Stacked 35 mm long, these sheets form the twelve-tooth stator of a ten-pole servo motor that runs at up to 3000 rpm; 400,000 are needed a year. All sizes are from the shaft's axis: the stack is held by an aluminium housing bored 166.00 mm and must stay tight at 100 °C, and a rotor 98.4 mm across turns inside it. A 3 mm needle winds a coil on each tooth, each tooth carries about 0.7 mWb, four round pegs of 3.06 mm on a 76 mm radius, 90° apart and each behind a tooth, locate a plastic insulator that shrinks and grows, and an M4 set screw reaches in to 81 mm at the top.

At 3000 rpm ten poles give 250 Hz, so I use 0.35 mm electrical steel, and 400,000 a year pays for a progressive die.

The rim is 166.22 mm. The housing outgrows it by 0.0016 mm/K, which leaves 0.09 mm of grip at 100 °C. The bore is 100 mm, for a gap of 0.8 mm.

Teeth 16 mm wide carry 0.7 mWb / (16 x 35 mm²) = 1.25 T. Behind a slot the yoke is 9.6 mm, enough for half that flux at about 1.0 T. Slot mouths of 3.6 mm pass the needle with 0.3 mm a side.

The peg slots are radial, 3 mm wide and 4 mm long: their flanks centre the insulator while each peg can move in or out. Every tooth has one, so the insulator fits in any position. One notch in the rim, 4.2 mm wide, takes the set screw.

CAD program (build123d, mm):

```python
"""Stator sheet."""

import math
from build123d import *

TEETH = 12
SHEET_T = 0.35
STATOR_D, STATOR_BORE = 166, 100
SHRINK_FIT = 0.22  # the housing outgrows the stack by 0.0016 a kelvin: at 100 C, 0.09 is left, and 0.05 in the widest H7 bore
TOOTH_W, TIP_R, YOKE_R, SLOT_MOUTH, SLOT_R = 16, 52.5, 71, 3.6, 0.5
PEG_R = 76
PEG_SLOT_W, PEG_SLOT_L = 3, 4  # radial: the flanks centre the insulator, and each peg has 0.5 either way for its shrinkage and its growth when hot
CLOCK_W = 4.2
CLOCK_DEPTH = 2


def outline(*corners, plane=Plane.XY):
    """A polygon; a corner with a third number is rounded by that radius."""
    with BuildSketch(plane) as sketch:
        Polygon(*[c[:2] for c in corners], align=None)
        for radius in sorted({c[2] for c in corners if len(c) > 2}):
            spots = [c[:2] for c in corners if c[2:] == (radius,)]
            fillet([v for v in sketch.vertices() if any(math.dist((v.X, v.Y), s) < 1e-4 for s in spots)], radius)
    return sketch.sketch


HALF_PITCH = 180 / TEETH


def beside_slot(across, along, side):
    """A point of the tooth on that side of a slot, in the frame in which the slot lies on +y."""
    turn = math.radians(HALF_PITCH)
    return (side * (along * math.sin(turn) - across * math.cos(turn)), along * math.cos(turn) + across * math.sin(turn))


def slot_wall(inset, lip):
    """Corners of a slot, inset from the steel, from under one tooth's tip round to the other's."""
    flank = [(TOOTH_W / 2 + lip, TIP_R + inset), (TOOTH_W / 2 + inset, TIP_R + inset), (TOOTH_W / 2 + inset, YOKE_R - inset)]
    right, left = ([beside_slot(*p, side) for p in flank] for side in (1, -1))
    return [*right, (0, (YOKE_R - inset) / math.cos(math.radians(HALF_PITCH))), *left[::-1]]


def slot_corners():
    """The slot's punch, which reaches into the bore."""
    turn = math.radians(HALF_PITCH)
    wall = slot_wall(0, (TIP_R * math.sin(turn) - SLOT_MOUTH / 2) / math.cos(turn) - TOOTH_W / 2)
    return [(SLOT_MOUTH / 2, STATOR_BORE / 2 - 1), wall[0], *[(*p, SLOT_R) for p in wall[1:-1]], wall[-1], (-SLOT_MOUTH / 2, STATOR_BORE / 2 - 1)]


slot = outline(*slot_corners())
with BuildPart() as sheet:
    with BuildSketch():
        Circle((STATOR_D + SHRINK_FIT) / 2)
        Circle(STATOR_BORE / 2, mode=Mode.SUBTRACT)
        with PolarLocations(0, TEETH, HALF_PITCH):
            add(slot, mode=Mode.SUBTRACT)
        with PolarLocations(PEG_R, TEETH):
            SlotOverall(PEG_SLOT_L, PEG_SLOT_W, mode=Mode.SUBTRACT)
        with Locations((0, STATOR_D / 2)):
            RectangleRounded(CLOCK_W, 2 * CLOCK_DEPTH, SLOT_R, mode=Mode.SUBTRACT)
    extrude(amount=SHEET_T)

result = sheet.part
```
